Cables in an air shower's cabinet run from the top bay down to the fan bay, and have to cross the clean, pressurised plenum between them. This part gives them a closed way through.
- Two horizontal decks of 1.21 mm stainless sheet bound the plenum, their upper faces 1100 mm apart. Each has a round hole, cut to suit the part with 0.3 mm of play all round.
- A bead of sealant 5 mm high surrounds the part on top of each deck.
- Both ends take a push-in bush with 10 mm long barbs, to protect the cables.
- Contents: one 7 mm motor cable and, in one cabinet, a 4.6 mm sensor cable too. They are drawn in after the cabinet is welded.
- The plenum holds about 415 Pa. No air may leak into the cable way.
- The outside meets filtered air and must not shed particles.
- 600 a year.

What is needed is a smooth, airtight sleeve just over a metre long. Stock tube does that with two saw cuts. I use stainless 304, which doesn't rust or flake in the filtered air and can be welded to the decks.

The tube is 25.4 mm across with a 1.5 mm wall, which leaves a 22.4 mm bore. The two cables fill (7² + 4.6²) / 22.4² = 14% of it, so they can be drawn in one after the other. The wall is close to the decks' sheet in thickness and can be tacked to it without burning through.

The length is 1130 mm: 1100 between the decks' upper faces and 15 beyond each. At the top of the tube the 5 mm bead of sealant still leaves 10 mm of it clear. At the bottom it stands out below the deck, where its bush can be pushed in. Nothing is drilled in the tube, so its only openings lie outside the plenum.

CAD program (CadQuery, mm):

```python
"""Conduit."""

import cadquery as cq

LOW_SEAM, HIGH_SEAM = 600, 1700
MID_RAIL = 60
FAN_DECK_Z, PLENUM_DECK_Z = LOW_SEAM - MID_RAIL / 2, HIGH_SEAM - MID_RAIL / 2
CONDUIT_D = 25.4
CONDUIT_OVER = 15
TUBE_WALL = 1.5


def make_conduit():
    ends = (-CONDUIT_OVER, PLENUM_DECK_Z - FAN_DECK_Z + CONDUIT_OVER)
    return (
        cq.Workplane("XY", origin=(0, 0, ends[0]))
        .circle(CONDUIT_D / 2)
        .circle(CONDUIT_D / 2 - TUBE_WALL)
        .extrude(ends[1] - ends[0])
    )


result = make_conduit()
```
